The leather band that holds a prosthetic leg to the thigh has a separate leather lining, and a strip at its front must bind the two together and cover their raw edges. Taking the middle of the band's front as datum, the band reaches 17 mm up and 17 mm down and its lining 17 mm up and 16 mm down; they are 2 and 1.5 mm thick, and lie flat for 13 mm to either side before they start to curve round the thigh. The strip rubs against clothing outside and skin inside, gets wet with sweat, and is needed 300 times a year.

Standard polyester webbing, 25 mm wide and 1 mm thick, does this with nothing but a hot cut to length. Its woven edges do not fray, and fabric is kinder to skin than a stiff binding. The two cut ends would fray, so a hot knife must seal them; they lie against the skin, and are pressed flat and smooth while still soft.

At 25 mm the strip stays within the 26 mm that lie flat, so it does not have to curve two ways at once.

It runs down the outside, folds round both edges and returns 12 mm behind the lining at each end, which gives the stitching something to hold. Each fold goes round 3.5 mm of leather, at a radius of 2.25 mm to the middle of the webbing. The blank is therefore 2 × (17 + π × 2.25 + 12) = 72 mm long.

CAD program (build123d, mm):

```python
"""Front webbing. x runs up the band and z points out from the leg; the origin is level with the middle of the band's front, halfway through the webbing's thickness."""

import math
from build123d import *

CUFF_THICKNESS, LINING_THICKNESS = 2, 1.5
CUFF_UPPER = [(0, 17), (36, 17), (58, -9)]
TAPE_WIDTH = 25
TAPE_THICKNESS = 1
KEEPER_RETURN = 12


def bend_line(bend):
    """The frame at the start of a bend, x square to its line, and the length of blank that the bend takes."""
    at, skew, angle, radius = bend
    length = radius * math.radians(abs(angle))
    return Pos(at, 0) * Rot(0, 0, skew) * Pos(-length / 2, 0), length


def drape(bends, x, y):
    """The move that brings the blank at (x, y) to where it lies after the bends."""
    move = Location()
    for bend in bends:
        line, length = bend_line(bend)
        taken, radius = min((line.inverse() * Pos(x, y)).position.X, length), math.copysign(bend[3], bend[2])
        if taken > 0:
            move = move * line * Pos(0, 0, radius) * Rot(0, -math.degrees(taken / radius), 0) * Pos(-taken, 0, -radius) * line.inverse()
    return move


def on(bends, x, y, above=0.0):
    return drape(bends, x, y) * Pos(x, y, above)


def both_ways(bends):
    return bends + [(-at, 180 - skew, angle, radius) for at, skew, angle, radius in bends]


def tape(start, end):
    with BuildSketch() as blank:
        with Locations((start, 0)):
            Rectangle(end - start, TAPE_WIDTH, align=(Align.MIN, Align.CENTER))
    return blank.sketch


KEEPER_R = (CUFF_THICKNESS + LINING_THICKNESS + TAPE_THICKNESS) / 2
KEEPER_DRAPE = both_ways([(CUFF_UPPER[0][1] + KEEPER_R * math.pi / 2, 0, -180, KEEPER_R)])


def keeper_blank():
    half = CUFF_UPPER[0][1] + KEEPER_R * math.pi + KEEPER_RETURN
    return tape(-half, half)


blank = keeper_blank()
thickness = TAPE_THICKNESS
bends = KEEPER_DRAPE
holes = ()

face, reach = blank.face(), 100
zones = [bend_line(bend) for bend in bends]
panels = face.cut(*[line * Pos(length / 2, 0) * Face.make_rect(length, 2 * reach) for line, length in zones])
with BuildPart() as piece:
    solids = [drape(bends, p.center().X, p.center().Y) * Solid.extrude(Pos(0, 0, -thickness / 2) * p, (0, 0, thickness)) for p in panels.faces()]
    for bend, (line, length) in zip(bends, zones):
        count, sections = max(6, round(abs(bend[2]) / 10), round(length / 2)), []
        for k in range(count + 1):
            chord = (face & line * Edge.make_line((length * k / count, -reach), (length * k / count, reach))).edge()
            a, b = sorted((chord @ 0, chord @ 1), key=lambda p: (line.inverse() * Pos(p)).position.Y)
            up = Vector(0, 0, thickness / 2)
            sections.append(drape(bends, a.X, a.Y) * Wire.make_polygon([a - up, b - up, b + up, a + up]))
        solids.append(Solid.make_loft(sections))
    add(solids[0].fuse(*solids[1:], tol=1e-4))
    for x, y, d in holes:
        with Locations(on(bends, x, y)):
            Hole(d / 2, thickness)

result = piece.part
```
